- Base of a strap-on extra finger. It lies against the outer edge of the right palm.
- Datum: the extra finger's centre line where it meets the front face, at half the face's height; x away from the hand, y forward, z out of the back of the hand.
- Hand's edge: x −16 at the front, −5 at y −48, 3 at y −80. The wrist bone reaches z −2 at y −80.
- Front: a knuckle block 17 mm wide, z −8 to 7, located by two 1.75 x 5 mm dowels at x ±4, z 0. It passes on up to 20 N toward the palm, acting at x −31, y 29.
- Cords enter at the front: a 0.6 mm tendon at x −1.9, z 4.8 (up to 25 N) and a 1 mm elastic at x 1.9, z 3 (2 N). Each ends at a 9 mm bead on the back.
- Palm strap 21.5 x 1.5 mm, centred at y −21.
- Wrist elastic, 4 mm thick, near the tail, with an 8 mm bead.
- Worn on skin, sweat and rinsing. Ten a year.

The plate has to hold a strap, a wrist elastic and two cords without their crossing. I print it in PLA on its top face, so the rounded skin side needs no support. It is 14 mm thick and 80 mm long, and its side follows the hand's edge. From y −42 the underside curves up to clear the wrist bone. Edges underneath are rounded by 1.2 mm.

The strap passes through a slot of 23 by 2 mm, rounded where the tape folds. Both cord channels, 2 mm wide, swing past the slot on its outer side and come up at y −40.7. There the beads sit 2.5 mm deep in round seats, 10.7 mm apart. The tendon's channel bends at 9 mm radius and tilts at its end, so that the line comes straight through the bead to its knot.

The wrist elastic goes down through a 4.2 mm hole under its bead, and its other end is glued into a socket 6 mm deep behind it.

The part in build123d (millimetres):

```python
"""Plate."""

from collections import namedtuple
from build123d import *

FAR = 40  # reach of cuts that run right through
Hinge = namedtuple("Hinge", "y z tongue tongue_reach cheek_reach top width swing boss head head_height")
KNUCKLE = Hinge(14.5, -2, 7, 5.2, 4.7, 7, 13.4, 85, 7, 5, 1)  # of these only top is used here: the level of the knuckle block's top
EDGE = 0.3  # chamfer round the top face and at the mouths of the dowel holes and the socket
DOWEL_HOLE_D = 2
DOWEL_DEPTH = 2.8
TENDON_D = 0.6
CORD_ARM = 3
CHANNEL_D = 2
CORD_SHIFT = 1.9  # at the front face the tendon enters so far from x 0 toward the hand, and the elastic so far the other way
TUNNEL_FLOOR = 4.5
FIRST_SEAM = 33
MIDDLE_SEAM = 55
CAP_SEAM = 76.5
DOWEL_PITCH = {0: 8, FIRST_SEAM: 8, MIDDLE_SEAM: 6, CAP_SEAM: 5.2}
PLATE_TOP = KNUCKLE.top  # the plate is as high as the block
PLATE_LENGTH, PLATE_CORNER, SKIN_EDGE = 80, 1.5, 1.2
PLATE_OUTLINE = [(-16, 0), (-5, -48), (3, -PLATE_LENGTH), (6.4, -PLATE_LENGTH), (16.6, -33), (13.6, 0)]
WEDGE_FROM, TAIL_HEIGHT = -42, 8  # the underside rises to clear the wrist bone
CHANNEL_LEAD, TENDON_BEND, ELASTIC_BEND = 2.5, 9, 3.5
TENDON_RISE, TENDON_ELBOW, ELASTIC_ELBOW = 13, (2.4, -10, 3.5), (6.5, -10, CORD_ARM)  # both channels pass outside the strap's slot
BEAD_D = 9
TAIL_BEAD_D = 8
SEAT_DEPTH, TAIL_SEAT_DEPTH = 2.5, 1
BEAD_ROW, INNER_BEAD_X, OUTER_BEAD_X = -40.7, -1.5, 9.2
INNER_BEAD = Vector(INNER_BEAD_X, BEAD_ROW, PLATE_TOP + BEAD_D / 2 - SEAT_DEPTH)
OUTER_BEAD = Vector(OUTER_BEAD_X, BEAD_ROW, INNER_BEAD.Z)
INNER_BEAD_AXIS = Vector(-1, -2, 3).normalized()  # the tendon's stopper knot sits on this bead's mouth
TAIL_BEAD = Vector(3.8, -63.2, PLATE_TOP + TAIL_BEAD_D / 2 - TAIL_SEAT_DEPTH)
TIE_HOLE_D = 4.2
TIE_SOCKET_DEPTH = 6
TIE_SOCKET = Vector(4.6, -69, PLATE_TOP)
STRAP_WIDTH, STRAP_THICKNESS = 21.5, 1.5
STRAP_SLOT = Vector(-2.1, -21.3, 0)
STRAP_TURN = 1
STRAP_SLOT_WIDTH, STRAP_SLOT_LENGTH = STRAP_THICKNESS + 0.5, STRAP_WIDTH + 1.5
FOLD_RADIUS = 1.5 * STRAP_THICKNESS  # of the tape's middle, over the slot's rounded edges
STRAP_PLACE = Pos(STRAP_SLOT) * Rot(0, 0, STRAP_TURN)
BACKWARD = -1


def seam_plane(way):
    """The glue face of a piece whose body lies that way."""
    return Plane((0, 0, 0), x_dir=(1, 0, 0), z_dir=(0, -way, 0))


def cut_dowel_holes(seam, way):
    with Locations(seam_plane(way)), GridLocations(DOWEL_PITCH[seam], 0, 2, 1):
        CounterSinkHole(DOWEL_HOLE_D / 2, DOWEL_HOLE_D / 2 + EDGE, DOWEL_DEPTH, 90)


def tendon_way():
    """From the plate's front face to the inner bead's outer mouth."""
    level = TUNNEL_FLOOR + TENDON_D / 2
    with BuildLine() as way:
        FilletPolyline((-CORD_SHIFT, 0, level), (-CORD_SHIFT, -CHANNEL_LEAD, level), TENDON_ELBOW, INNER_BEAD - INNER_BEAD_AXIS * TENDON_RISE, INNER_BEAD + INNER_BEAD_AXIS * BEAD_D / 2, radius=TENDON_BEND)
    return way.wire()


def elastic_way():
    with BuildLine() as way:
        FilletPolyline((CORD_SHIFT, 0, CORD_ARM), (CORD_SHIFT, -CHANNEL_LEAD, CORD_ARM), ELASTIC_ELBOW, (OUTER_BEAD_X, BEAD_ROW, 0), OUTER_BEAD, radius=ELASTIC_BEND)
    return way.wire()


def round_section(path, diameter):
    with BuildSketch(Plane(path @ 0, z_dir=path % 0)) as section:
        Circle(diameter / 2)
    return section.sketch


with BuildPart() as plate:
    with BuildSketch() as outline:
        Polygon(*PLATE_OUTLINE, align=None)
        fillet(outline.vertices(), PLATE_CORNER)
    extrude(amount=PLATE_TOP, both=True)
    with BuildSketch(Plane.YZ):
        with BuildLine():
            rise = TangentArc((WEDGE_FROM, -PLATE_TOP), (-PLATE_LENGTH - 1, PLATE_TOP - TAIL_HEIGHT), tangent=(-1, 0))
            Polyline(rise @ 1, (-PLATE_LENGTH - 1, -FAR), (WEDGE_FROM, -FAR), rise @ 0)
        make_face()
    extrude(amount=FAR, both=True, mode=Mode.SUBTRACT)
    flat, wedge = plate.faces().filter_by(lambda face: face.normal_at().Z < -0.5)
    fillet([edge for face, other in ((flat, wedge), (wedge, flat)) for edge in face.edges() if edge not in other.edges()], SKIN_EDGE)
    chamfer(plate.faces().sort_by(Axis.Z)[-1].edges(), EDGE)
    for way in (tendon_way(), elastic_way()):
        sweep(round_section(way, CHANNEL_D), way, mode=Mode.SUBTRACT)
    with Locations(INNER_BEAD, OUTER_BEAD):  # seats
        Sphere(BEAD_D / 2, mode=Mode.SUBTRACT)
    with Locations(TAIL_BEAD):
        Sphere(TAIL_BEAD_D / 2, mode=Mode.SUBTRACT)
        Hole(TIE_HOLE_D / 2, FAR)
    with Locations(TIE_SOCKET):
        CounterSinkHole(TIE_HOLE_D / 2, TIE_HOLE_D / 2 + EDGE, TIE_SOCKET_DEPTH, 90)
    with BuildSketch(Plane(STRAP_PLACE * Rot(90, 0, 0))):  # the strap's slot, rounded where the tape folds
        with Locations((-STRAP_THICKNESS / 2 + STRAP_SLOT_WIDTH, 0)):
            Rectangle(STRAP_SLOT_WIDTH + FOLD_RADIUS, FAR, align=(Align.MAX, Align.CENTER))
        with Locations((-STRAP_THICKNESS / 2, 0)):
            RectangleRounded(FAR, 2 * PLATE_TOP, FOLD_RADIUS - STRAP_THICKNESS / 2, align=(Align.MAX, Align.CENTER), mode=Mode.SUBTRACT)
    extrude(amount=STRAP_SLOT_LENGTH / 2, both=True, mode=Mode.SUBTRACT)
    cut_dowel_holes(0, BACKWARD)

result = plate.part
```
